This is the finger that moves in a small two-finger robot gripper; 300 are needed a year.

- Datum: the jaw servo's axis (along y), midway between horn and idler, -z toward the tip.
- Servo: horn face at y -14.5, idler at +14.5, 16 across, four pilots each on a circle of 12. The case reaches 10 below the axis and 9.5 toward +x, its edges along y chamfered by 1.
- Opposite finger: its flat pad lies at x -16.5, z -50.1 to -55.3.
- Travel: from shut to 100° open, tip toward +x.
- The palm has a screw lug on each side at x 7.5, z 8, radius 2.7, its outer face at y ±14.7. Its screw must stay within a driver's reach when the jaw is shut.
- Stall torque 0.52 N m, about 9 N at the tip.
- It grips blocks up to 25 mm wide.

The jaw is a fork on the servo that runs out into one curved finger. I print it in PLA on its curved back, on supports and with a brim, so that both cheeks stand upright and the gripping pad comes out on top, free of support marks.

The servo's chamfered corner sweeps a radius of 13.1, so the throat is cut to 13.5. The cheeks are 2.5 thick and about 15 wide there. If the horn's cheek carries everything, 9 N x 42 mm gives about 4 MPa.

Lands leave 29.2 over horn and idler, and a saddle against the horn's rim centres the jaw. The saddle is narrow, 4.5 in radius, to pass the palm's lug at full opening. A flat at 45° on each cheek gives the driver 3.9 mm from the lug screw's centre instead of 2.8.

The pad is a short blunt face at the tip, and the finger is hollowed above it to leave room for a block. The pads meet with the jaw turned 2.6° inward.

The model, in OpenSCAD:

```openscad
// Moving jaw.

$fn = 96;
eps = 0.01;

PLATE = 3;  // floors and plates of the prints
FIT = 0.1;  // a servo's play in its pocket, each side
M2_HOLE = 2.4;
FORK_PLAY = 0.2;  // between a fork and its idler; the horn's side is the datum
// stop for the horn's rim inside each fork
SADDLE_H = 2;
SADDLE_FOOT = 3;
JAW_SADDLE_R = 4.5;
SMALL_W = 20;
SMALL_H = 23;
SMALL_HORN_D = 16;
SMALL_HORN_T = 3;
SMALL_PCD = 12;
SMALL_SPAN = SMALL_H / 2 + SMALL_HORN_T;
CHEEK_R = 8.2;
CHEEK_W = 35;
CHEEK_GAP = 30;
JAW_DROP = PLATE + FIT + SMALL_W / 2;
TIP_Z = -68.4;
TIP_TAPER = [[CHEEK_W / 2, -36.4], [14.2, -41.6], [10.6, -47.6], [8, -53.8], [6.2, -60], [4.4, -65], [2.7, -67.2], [0, TIP_Z + 0.3]];  // y, z; both fingers
JAW_TIP = TIP_Z + JAW_DROP;
JAW_BACK = [[CHEEK_R, 0], [7.6, -13.5], [6.5, -23.3], [3.8, -34.5], [1.4, -40.6], [-1.7, -46.5], [-5.2, -51.3], [-10, JAW_TIP]];  // x, z
JAW_FACE = [[-14.2, -50.5], [-12.4, -44.8], [-10, -40.3], [-7.7, -35.5], [-6.2, -28], [-6.3, -22], [-7.3, -14], [-CHEEK_R, 0]];
JAW_PAD_END = -14;
JAW_THROAT = 13.5;
JAW_FLAT = 7;
SPLINE_STEPS = 16;  // facets between two points of a spline


function size(v) = abs(v.x) + abs(v.y);

// A tangent as long as the derivative, at t, of the parabola through the first three points.
function scaled(p, h, tangent, t) =
    let (a = (p[1] - p[0]) / h[0], b = (p[2] - p[1]) / h[1])
    tangent * size(a + (b - a) * (2 * t - h[0]) / (h[0] + h[1])) / size(tangent);

// Derivatives at the points of a cubic spline with continuous curvature, from point i - 1 on.
function slopes(p, h, last, d, c = 0, i = 1) =
    i == len(p) - 1 ? [d - c * last, last] :
    let (
        w = 2 * (h[i - 1] + h[i]) - h[i] * c,
        r = 3 * (h[i] / h[i - 1] * (p[i] - p[i - 1]) + h[i - 1] / h[i] * (p[i + 1] - p[i])),
        next = slopes(p, h, last, (r - h[i] * d) / w, h[i - 1] / w, i + 1)
    )
    concat([d - c * next[0]], next);

function bezier(a, b, c, d, u) =
    pow(1 - u, 3) * a + 3 * u * pow(1 - u, 2) * b + 3 * u * u * (1 - u) * c + pow(u, 3) * d;

// Smooth curve through points p, with the directions of its two ends.
function spline(p, start, end) =
    let (
        n = len(p) - 1,
        h = [for (i = [0:n - 1]) norm(p[i + 1] - p[i])],
        total = h * [for (x = h) 1],
        m = slopes(p, h, scaled(p, h, end, total), scaled(p, h, start, 0))
    )
    concat(
        [for (i = [0:n - 1], k = [0:SPLINE_STEPS - 1])
            bezier(p[i], p[i] + m[i] * h[i] / 3, p[i + 1] - m[i + 1] * h[i] / 3, p[i + 1], k / SPLINE_STEPS)],
        [p[n]]
    );


// The servo's frame: its horn toward -y, its x up.
module horn_ahead() {
    rotate([90, 0, 0]) rotate([0, 0, 90]) children();
}


// Cone that stands on a cheek's inner face at z = 0 and narrows downward.
module hanging_cone(r, h) {
    translate([0, 0, -h]) cylinder(r1 = r - h, r2 = r + eps, h = h + eps);
}


// What a fork has between its cheeks, in the servo's frame, with the link toward -x: a land for the horn and one for the idler,
// whose cones lead the fork on, and a saddle in which the horn's rim stops and centres it.
module fork_seat(horn_d, span, gap, land_r, saddle_r) {
    difference() {
        translate([saddle_r - SADDLE_FOOT - horn_d / 2, 0, gap / 2])
            hanging_cone(saddle_r, SADDLE_H);
        cylinder(r = horn_d / 2 + FIT, h = 2 * span, center = true);
    }
    translate([0, 0, gap / 2]) hanging_cone(land_r, gap / 2 - span);
    mirror([0, 0, 1])
        translate([0, 0, gap / 2]) hanging_cone(land_r, gap / 2 - span - FORK_PLAY);
}


// Both fingers as seen along x: full width at the root, narrowing to a round tip.
module tip_taper(drop) {
    points = [for (p = TIP_TAPER) [p.x, p.y + drop]];
    other = [for (i = [len(points) - 2:-1:0]) [-points[i].x, points[i].y]];
    polygon(concat(
        spline(concat(points, other), [-0.65, -1], [-0.65, 1]),
        [[-CHEEK_W / 2, 2 * CHEEK_R], [CHEEK_W / 2, 2 * CHEEK_R]]
    ));
}


module jaw_profile() {
    step = 360 / $fn;
    polygon(concat(
        [for (a = [180 - step:-step:step / 2]) CHEEK_R * [cos(a), sin(a)]],
        spline(JAW_BACK, [-0.02, -1], [-1, -0.7]),
        [[JAW_PAD_END, JAW_TIP]],
        spline(JAW_FACE, [0.2, 1], [-0.02, 1])
    ));
}


module jaw() {
    difference() {
        union() {
            difference() {
                intersection() {
                    rotate([90, 0, 0])
                        linear_extrude(height = 2 * CHEEK_W, center = true) jaw_profile();
                    rotate([90, 0, 90])
                        linear_extrude(height = 2 * CHEEK_W, center = true) tip_taper(JAW_DROP);
                }
                translate([-CHEEK_W / 2, -CHEEK_GAP / 2, -JAW_THROAT])
                    cube([CHEEK_W, CHEEK_GAP, CHEEK_W]);
            }
            // a narrow saddle, which passes the hand's lug at full gape
            horn_ahead()
                fork_seat(SMALL_HORN_D, SMALL_SPAN, CHEEK_GAP, SMALL_HORN_D / 2, JAW_SADDLE_R);
        }
        // flat that leaves the lug's screw free
        rotate([0, -45, 0])
            translate([JAW_FLAT, -CHEEK_W / 2 - eps, -0.6 * CHEEK_R])
                cube([2, CHEEK_W + 2 * eps, 1.2 * CHEEK_R]);
        // screws of the horn and of the idler
        horn_ahead()
            for (side = [0, 1], a = [0:90:270])
                mirror([0, 0, side])
                    rotate([0, 0, a])
                        translate([SMALL_PCD / 2, 0, CHEEK_W / 2 - 4])
                            cylinder(d = M2_HOLE, h = 4 + eps);
    }
}


jaw();
```
